Suction under a pool cleaner's flat belly helps it to hold on to walls, and a soft skirt must stop water from rushing in along the left side and the left half of the rear. The belly is 3.5 mm thick and runs 18 mm above the pool's surface, where joints and tile edges of up to 2 mm must pass underneath. With x to the right and y forward from the cleaner's centre, it has eight 4 mm holes: at x −8, −48 and −88 on y −156, and at y 37, −5, −47, −90 and −130 on the straight line from (−142, 45) to (−118, −156). A matching skirt on the right begins at x 0.3. Chlorinated water, grit and constant knocks; 20,000 a year, replaceable without tools.

The skirt has to come close to the floor yet fold away when it meets something. I mould it in TPE as a lip that reaches down to 3 mm above the floor: that clears a 2 mm tile edge by 1 mm and closes 15 of the 18 mm.

The lip tapers from 4 mm at its root to 1.8 mm at its tip, so it bends mostly low down. A base 9 mm wide lies flat on the belly and covers the holes.

One piece follows both edges, with a 20 mm radius at the corner, because a joint there would leak. At the middle it ends 0.3 mm short, which leaves 0.6 mm to the skirt on the right.

Eight studs are moulded on. Their barbs are 5.2 mm across, with noses that narrow to 2.6 mm, and hold behind the 4 mm holes. The tool parts at the flat base, and the soft studs strip out of it.

As drawn, the skirt misses the need to be replaced without tools. The noses are 2.3 mm long and the belly is 3.5 mm thick, so nothing comes out inside to pull on before the barb has to enter its hole. Pushed from below, a soft stud gets shorter and thicker, and jams. Hard polypropylene fir-tree clips for 4 mm holes must take the studs' place, laid into the tool so that the base is moulded round their heads. Those go in from below under a thumb, and nobody has to reach inside the hull.

The model, in build123d:

```python
"""Left belly strip."""

from functools import cache
from build123d import *

GAP = 0.3  # between mouldings that only pass each other
BELLY = 18
FLOOR = 21.5
STUD_D = 4  # barbed studs of the soft pieces
STRIP_TIP, STRIP_KNEE, STRIP_W, STRIP_LOW = (142, 45), (118, -156), 9, 3
STRIP_STUDS = [(STRIP_TIP[0] + k * (STRIP_KNEE[0] - STRIP_TIP[0]), STRIP_TIP[1] + k * (STRIP_KNEE[1] - STRIP_TIP[1]))
               for k in (0.04, 0.25, 0.46, 0.67, 0.87)] + [(x, STRIP_KNEE[1]) for x in (88, 48, 8)]
UP = (0, 0, 1)
RIGHT = (1, 0, 0)
FORE = (0, 1, 0)


def figure(corners, plane=Plane.XY, inset=0):
    """A polygon through (u, v) or (u, v, radius), anticlockwise, moved inward by inset."""
    points, moved = [Vector(*c[:2]) for c in corners], []
    for before, here, after in zip(points[-1:] + points, points, points[1:] + points[:1]):
        a, b = ((q - p).normalized().rotate(Axis.Z, 90) for p, q in ((before, here), (here, after)))
        moved.append(here + (a + b) * (inset / (1 + a.dot(b))))
    with BuildSketch() as sketch:
        Polygon(*moved, align=None)
        for corner, at in zip(corners, moved):
            if len(corner) > 2:
                fillet(sketch.vertices().sort_by_distance(at)[0], corner[2])
    return plane * sketch.sketch.face().outer_wire()


def turned(profile):
    """A solid of revolution about z through (radius, z)."""
    return Solid.revolve(Face(figure(profile, Plane.XZ)), 360, Axis.Z)


def stud(at, way, grip):
    """A soft stud whose barb holds behind a wall that is grip thick."""
    r = STUD_D / 2
    return Plane(at, z_dir=way) * turned([(0, -1), (r + 0.05, -1), (r + 0.05, grip), (r + 0.6, grip + 0.2), (r - 0.7, grip + 2.5), (0, grip + 2.5)])


@cache
def make_right_belly_strip():
    half = STRIP_W / 2
    with BuildPart() as part:
        with BuildLine(Plane.XY.offset(BELLY)) as path:
            FilletPolyline((GAP, STRIP_KNEE[1]), STRIP_KNEE, STRIP_TIP, radius=20)
        with BuildSketch(Plane((GAP, STRIP_KNEE[1], 0), FORE, RIGHT)):
            Polygon((-half, BELLY), (-half, BELLY - 2), (-2, BELLY - 3.2), (-0.9, STRIP_LOW), (0.9, STRIP_LOW), (2, BELLY - 3.2), (half, BELLY - 2),
                    (half, BELLY), align=None)
        sweep(path=path.wire())
        add([stud((x, y, BELLY), UP, FLOOR - BELLY) for x, y in STRIP_STUDS])
    return part.part


with BuildPart() as part:
    add(make_right_belly_strip().mirror(Plane.YZ))

result = part.part
```
